A tape knife swings on two cheeks and rides on the passing carton. This is the rear cheek. Datum: its pivot; x toward the blade, y up, in mm.

- Pivot stud 7.94 in diameter. The head's side plate is 47 from the tape's middle, with a 0.5 shim between; the cheek's inner face is at 44. Beside the skid the side plate ends 12 below the pivot, and a clear plate, 50 to 55 from the middle, ends 15 below it.
- The knife hangs 19° below level. The carton lifts it by 17.5° and must slide under it from x = 5 to 180 without being marked. The tape reaches 24 either side of the middle.
- Blade tips at y = −16 must stay off the carton.
- The blade's cross plate, 3 thick, has an 8 wide tab at x = 133 to 136, y = 10.
- M4 pivot screw for a guard at (132, −7); a spring post with a 3 spigot at (7, 53), pulling up to 25 N.
- A fixed soft ring, 20 in diameter, 48 from the pivot and 55° above x with the knife down, ends the swing both ways.
- Ten a year; zinc plated.

The cheek is a flat lever with a runner along its foot, so it is laser cut from 2 mm DC01 sheet and folded once. Low-carbon sheet bends cleanly and welds to the cross plate and post. At 2 mm it leaves 0.5 mm of play beside the shim.

The fold makes a skid 10 mm wide that turns outward, so it runs 44 to 54 mm from the middle and never touches the tape. Fully lifted, its top passes 1.1 mm under the clear plate. Its underside is at y = −18, which keeps the blade tips at least 2 mm off the carton.

Even fully lifted, the skid slopes 1.5° down toward x = 180, so the carton rubs on the edge at that end. A square cut edge would mark it, so this one is rounded to a 1 mm radius on the underside before the cheek is plated. The upright sheet stops 2 mm short of the skid's end, so that the round can run on up the bend.

A curved slot, 20.5 mm wide on the 48 mm radius, moves over the soft ring. Its two ends limit the swing to 17.5°, with no separate stop. The pivot hole is reamed to 8 mm. The slot for the tab has 0.2 mm of play, so the parts locate themselves for welding. Two round windows, 24 and 20 mm, lighten the arm.

The model, in CadQuery:

```python
"""Rear knife cheek. Its inner face lies on z = 0; it is mirrored at the end, so that its skid points to -z."""

import math
import cadquery as cq

CLEAR = {3: 3.4, 4: 4.5, 5: 5.5, 6: 6.6, 8: 9}  # clearance holes
SHEET = 2
KNIFE_STOP_R, KNIFE_STOP_ANGLE, KNIFE_SWING = 48, 55, 17.5
KNIFE_BUFFER_D = 20
TAB_W = 8
TAB_PLAY = 0.2
PIVOT_D = 8
POST_END = 3
SKID_Y = -18
SKID_FROM = 5
SKID_TO = 180
SKID_W = 10
BEND_R = 1.5
SKID_ROUND = 1  # on the underside of the skid's far end; the upright sheet stops short of it
SKID_TOP = SKID_Y + SHEET + BEND_R
KNIFE_OUTLINE = [(SKID_FROM, SKID_TOP, 0), (SKID_TO - 2 * SKID_ROUND, SKID_TOP, 0), (176, -3, 2), (152, 0, 3), (146, 13, 5), (121, 39, 4), (109, 35, 5), (99, 19, 6), (79, 13, 10),
                 (38, 60, 10), (0, 64, 8), (-15, -11, 8), (SKID_FROM, -11, 1)]
KNIFE_WINDOWS = [(104, 1, 24), (52, -1, 20)]
KNIFE_POST, GUARD = (7, 53), (132, -7)
HOLDER_X = 133
HOLDER_Y = 10
HOLDER_T = 3


def polar(centre, radius, angle):
    return centre[0] + radius * math.cos(math.radians(angle)), centre[1] + radius * math.sin(math.radians(angle))


def rounded(corners, thickness):
    """A polygonal plate from (x, y, corner radius)."""
    plate = cq.Workplane("XY").polyline([corner[:2] for corner in corners]).close().extrude(thickness)
    for x, y, radius in corners:
        if radius:
            plate = plate.edges(cq.selectors.NearestToPointSelector((x, y, thickness / 2))).fillet(radius)
    return plate


def slot_arc(radius, start, end, width):
    """A round-ended slot along an arc about the pivot, as a tool to take away."""
    inner, outer = radius - width / 2, radius + width / 2
    middle = (start + end) / 2
    pivot = (0, 0)
    return (
        cq.Workplane("XY")
        .moveTo(*polar(pivot, inner, start))
        .threePointArc(polar(polar(pivot, radius, start), width / 2, start - 90), polar(pivot, outer, start))
        .threePointArc(polar(pivot, outer, middle), polar(pivot, outer, end))
        .threePointArc(polar(polar(pivot, radius, end), width / 2, end + 90), polar(pivot, inner, end))
        .threePointArc(polar(pivot, inner, middle), polar(pivot, inner, start))
        .close()
        .extrude(SHEET)
    )


def knife_blank():
    """The flat part of a knife cheek, above its skid."""
    blank = rounded(KNIFE_OUTLINE, SHEET)
    openings = [(0, 0, PIVOT_D), *KNIFE_WINDOWS, (*GUARD, CLEAR[4])]
    openings.append((*KNIFE_POST, POST_END + TAB_PLAY))  # the knife spring's post
    for x, y, diameter in openings:
        blank = blank.cut(cq.Workplane("XY").moveTo(x, y).circle(diameter / 2).extrude(SHEET))
    holder = (
        cq.Workplane("XY")
        .moveTo(HOLDER_X + HOLDER_T / 2, HOLDER_Y)
        .rect(HOLDER_T + TAB_PLAY, TAB_W + TAB_PLAY)
        .extrude(SHEET)
    )
    # the buffer's slot
    buffer_slot = slot_arc(KNIFE_STOP_R, KNIFE_STOP_ANGLE - KNIFE_SWING + 0.3, KNIFE_STOP_ANGLE - 0.3, KNIFE_BUFFER_D + 0.5)
    return blank.cut(holder).cut(buffer_slot)


def knife_cheek():
    """The skid is bent toward +z."""
    bend = (SKID_TOP, SHEET + BEND_R)
    skid = (
        cq.Workplane("YZ", origin=(SKID_FROM, 0, 0))
        .moveTo(SKID_Y, SKID_W)
        .lineTo(SKID_Y, SHEET + BEND_R)
        .threePointArc(polar(bend, SHEET + BEND_R, 225), (SKID_TOP, 0))
        .lineTo(SKID_TOP, SHEET)
        .threePointArc(polar(bend, BEND_R, 225), (SKID_Y + SHEET, SHEET + BEND_R))
        .lineTo(SKID_Y + SHEET, SKID_W)
        .close()
        .extrude(SKID_TO - SKID_FROM)
    )
    cheek = knife_blank().union(skid)
    return cheek.edges("|Z and >X and <Y").fillet(SKID_ROUND)  # the carton rubs on this edge


result = knife_cheek().mirror("XY")
```
